Status light must show along both upper edges of a robot's black shell, evenly and without visible dots. Datum: x from the centreline, y aft from the wheel axle.

- The shell has a slot on each side, 10.4 mm wide, through a 3 mm wall. The left slot mirrors the right.
- The slot's middle runs at x = 169 from y = −200 aft, bends inward at 45 mm radius, then follows an arc of 624 mm radius about (0, −365) to x = 124. The wall is flat as far in as x = 129; from there its top rounds down at 12 mm radius, 1.2 mm by x = 124.
- An LED tape 8 mm wide and 1.5 mm thick is bonded underneath.
- The light should be seen from the side too; up to 2 mm may stand above the shell.
- It is wiped and knocked in daily use.
- 300 a year.

The outline is flat and curved, so I laser it from opal acrylic sheet, which spreads the light of the separate LEDs. With the tape right against 4 mm of sheet, the dots merge only if the LEDs stand about 4 mm apart or closer; common tape, at 8 to 17 mm, would show them. The tape must therefore have at least 250 LEDs a metre, and a lit sample still has to show that the light is even.

The strip is 10 mm wide and follows the slot with 0.2 mm all round, room for the bond. Sheet 4 mm thick fills the 3 mm wall and leaves 1 mm above it. That edge glows sideways, while the underside stays flush with the inside of the wall and gives the tape a level face to bond to.

The strip ends at x = 129, where the flat ends. Inward of that the shell rounds down: a strip that ran on to x = 124 would stand 2.2 mm above it there, 0.2 mm too much, and its underside would lie 1.7 mm up inside the slot. I ask the shell's designer to end the slot 5 mm sooner too, at x = 128.8 with the gap, or that much of it stays open. The tape is cut 5 mm shorter as well.

The ends have 3.2 mm corner radii, so there is no sharp tip to chip.

Both faces are alike, with no recess or bevel. Turned over, the right-hand strip becomes the left-hand one, and a single cut part serves both slots.

The part in CadQuery (millimetres):

```python
"""Light strip."""

import cadquery as cq

HALF_LENGTH = 285
END_RADIUS = 650
END_CENTRE = END_RADIUS - HALF_LENGTH
STRIP_X = 169
STRIP_FRONT = -200
STRIP_WIDTH = 10
STRIP_END = 129  # further in, the top of the shell rounds down
STRIP_INSET = 26
STRIP_BEND = 45


def plan(inset):
    """A plate with straight sides, and a rear end that lies inside an arc of END_RADIUS."""
    end = (
        cq.Workplane("XY")
        .center(0, -END_CENTRE)
        .circle(END_RADIUS - STRIP_INSET - inset)
        .extrude(2, both=True)
    )
    return (
        cq.Workplane("XY")
        .rect(2 * (STRIP_X - inset), 3 * HALF_LENGTH)
        .extrude(2, both=True)
        .intersect(end)
        .edges("|Z")
        .edges(">Y")
        .fillet(STRIP_BEND - inset)
    )


def make_light_strip():
    """Runs aft along one side of the shell and turns in toward the centreline at the rear."""
    window = (
        cq.Workplane("XY")
        .center(STRIP_END + 50, STRIP_FRONT + 250)
        .rect(100, 500)
        .extrude(2, both=True)
    )
    return (
        plan(-STRIP_WIDTH / 2)
        .cut(plan(STRIP_WIDTH / 2))
        .intersect(window)
        .edges("|Z")
        .edges("<Y or <X")
        .fillet(3.2)
    )


result = make_light_strip()
```
